- Holds the drop-in pawl that stops the moving platen of a die casting machine when a guard is open, and passes the blow to the rear platen.
- Datum: the rear platen's top and the pawl's centre. The platen has a pocket 140 mm long, 160 wide and 12 deep, with 12.5 mm corners. Four M16 threads in its floor, centred on the pawl, stand 100 mm apart lengthways and 124 mm across.
- A ratchet bar 40 mm wide slides lengthways through the housing. Its top is 75 mm up. A bronze slide of the same width lies under it on the pocket's floor.
- Pawl: 24.92 x 59.8 mm, 53 long, corners 2 mm. Its lower end hangs at 77 mm and drops 14.
- The solenoid's foot sits 130 mm up, on two M5 screws 56 mm apart lengthways.
- A sheet case, 91 mm wide inside, overlaps the rear end. Two M6 screws a side sit 14 mm from that end, 43 and 65 mm up.
- Worst arrest: 171 kN toward the die, 70 mm up.
- 60 a year.

The housing must guide a loose pawl and still take 171 kN, so I mill it from a quenched and tempered block of 42CrMo4.

The bar runs in a tunnel 42 mm wide, which is open below and reaches 76 mm above the platen. The pawl's slot, 25 x 60 mm, cuts 9 mm into both tunnel walls. They back the pawl on either side of the bar, at the height of the blow. With plain walls the pawl would hang below its support and bend. Outside the slot 15 mm of wall remains on each side. The slot is wire cut, because a cutter for its 2 mm corners would be too slender at this depth.

The foot fills the pocket with 0.08 mm of play and pushes on its front wall: 171 kN / (93 x 12 mm) = 153 MPa. The four M16 screws therefore carry no shear. They resist tipping, 171 kN x 76 mm = 13 kN·m, and stand 100 mm apart lengthways.

The top is tapped for the solenoid and the sides for the case.

CAD program (OpenSCAD, mm):

```openscad
// Pawl housing. The pawl's slot runs down both walls of the tunnel, which back the pawl on either side of the bar.

$fn = 96;
eps = 0.01;

function grid(us, vs) = [for (u = us, v = vs) [u, v]];

SIDES = [-1, 1]; // the operator's side, the far side
PLAY = 0.08; // of the foot in the platen's pocket, off the foot
MILLED_R = 12.5; // inside corners that a cutter leaves
CLEAR_16 = 17.5; // ISO 273
RATCHET_W = 40;
RATCHET_H = 75;
PAWL_SECTION = [25, 60];
PAWL_CORNER = 2;
PAWL_HOUSING_H = RATCHET_H + 55;
PAWL_SEAT = [140, 160];
PAWL_SUNK = 12;
PAWL_FOOT = 30 - PAWL_SUNK;
PAWL_TOWER = 90;
PAWL_SCREWS = grid([-50, 50], [-62, 62]);
SOLENOID_SCREWS = grid([-28, 28], [0]);
SOLENOID_SCREW_DEPTH = 14;
TUNNEL_W = RATCHET_W + 2;
TAIL_COVER_Z = 54;
TAIL_SCREW = [14, 11];
TAIL_SCREW_DEPTH = 16;
TAIL_SCREWS = [for (s = SIDES) [TAIL_SCREW[0] - PAWL_SEAT[0] / 2, TAIL_COVER_Z + s * TAIL_SCREW[1]]];

// A rectangle with round corners, from z = a to z = b.
module pad(size, r, a, b) {
    translate([0, 0, a])
        linear_extrude(height = b - a)
            offset(r = r)
                square([size[0] - 2 * r, size[1] - 2 * r], center = true);
}

// A block with sharp corners, from z = a to z = b.
module block(w, h, a, b) {
    translate([-w / 2, -h / 2, a])
        cube([w, h, b - a]);
}

module holes(d, a, b, places) {
    for (p = places)
        translate([p[0], p[1], a])
            cylinder(d = d, h = b - a);
}

difference() {
    union() {
        pad([PAWL_SEAT[0] - PLAY, PAWL_SEAT[1] - PLAY], MILLED_R, -PAWL_SUNK, PAWL_FOOT);
        block(PAWL_SEAT[0] - PLAY, PAWL_TOWER, -PAWL_SUNK, PAWL_HOUSING_H);
    }

    // tunnel for the ratchet bar
    block(PAWL_SEAT[0] + 2 * eps, TUNNEL_W, -PAWL_SUNK - eps, RATCHET_H + 1);

    // slot for the pawl
    pad(PAWL_SECTION, PAWL_CORNER, -PAWL_SUNK - eps, PAWL_HOUSING_H + eps);

    holes(CLEAR_16, -PAWL_SUNK - eps, PAWL_FOOT + eps, PAWL_SCREWS);
    holes(5, PAWL_HOUSING_H - SOLENOID_SCREW_DEPTH, PAWL_HOUSING_H + eps, SOLENOID_SCREWS);

    // tail cover screws, into both sides of the tower
    for (s = SIDES, p = TAIL_SCREWS)
        translate([p[0], s * (PAWL_TOWER / 2 - TAIL_SCREW_DEPTH), p[1]])
            rotate([-s * 90, 0, 0])
                cylinder(d = 6, h = TAIL_SCREW_DEPTH + eps);
}
```
